- Job: closes the rear of a walking exoskeleton's hollow pelvic beam, which holds cables, and carries the charging socket.
- Datum: middle of the beam's rear face, x sideways, z up.
- Beam: 305 × 84 mm, with an opening of 214 × 66 mm. Its top rim is cut away between x = ±84 for cables.
- Threads in the beam: M4 at (±96, ±37.5) and (0, −37.5).
- Clamping slits start at x = ±116.5. The beam's ends must stay free to close beyond them.
- The battery room's floor lies above, with its underside at z = 43.5.
- Socket: M8 × 0.75 thread with an 11 mm collar, at (0, −20). A plug is pushed in with up to 50 N.
- Indoors, beside the wearer's clothes.
- 100 a year.

The plate only has to cover, and to take a plug's push, so I use 2 mm 5052 sheet, laser cut and anodised.

At 230 mm wide it laps the opening by 8 mm at each end and stops 1.5 mm short of the slits, so it can't hold the clamps open. At 86 mm high it ends 0.5 mm below the battery floor, which leaves hardly a gap there. The corners have a 5 mm radius.

Five 4.5 mm holes match the beam's threads. There is none at the top middle, where the rim is missing. The socket sits 17.5 mm above the bottom middle screw, so a plug's push goes into the solid lower rim.

The socket's thread is tapped straight into the sheet. Two millimetres give 2.7 turns, which is enough because the collar takes the push. That saves a nut inside the beam.

The model, in CadQuery:

```python
"""Beam plate, drawn flat: Y is the brief's z, and Z points rearward from the beam's rear face."""

import cadquery as cq

CLEARANCE = {2: 2.4, 3: 3.4, 4: 4.5, 5: 5.5, 6: 6.6}
BEAM_HEIGHT = 84
BEAM_PLATE, BEAM_PLATE_SCREWS = (230, BEAM_HEIGHT, 2), [(x, z) for x in (-96, 96) for z in (-37.5, 37.5)] + [(0, -37.5)]
CHARGE_SOCKET_Z = -20

plate = (
    cq.Workplane("XY")
    .rect(BEAM_PLATE[0], BEAM_PLATE[1] + 2)
    .extrude(BEAM_PLATE[2])
    .edges("|Z")
    .fillet(5)
)
holes = (
    cq.Workplane("XY")
    .pushPoints(BEAM_PLATE_SCREWS)
    .circle(CLEARANCE[4] / 2)
    .extrude(BEAM_PLATE[2])
)
socket = cq.Workplane("XY").center(0, CHARGE_SOCKET_Z).circle(8 / 2).extrude(BEAM_PLATE[2])  # M8 x 0.75

result = plate.cut(holes).cut(socket)
```
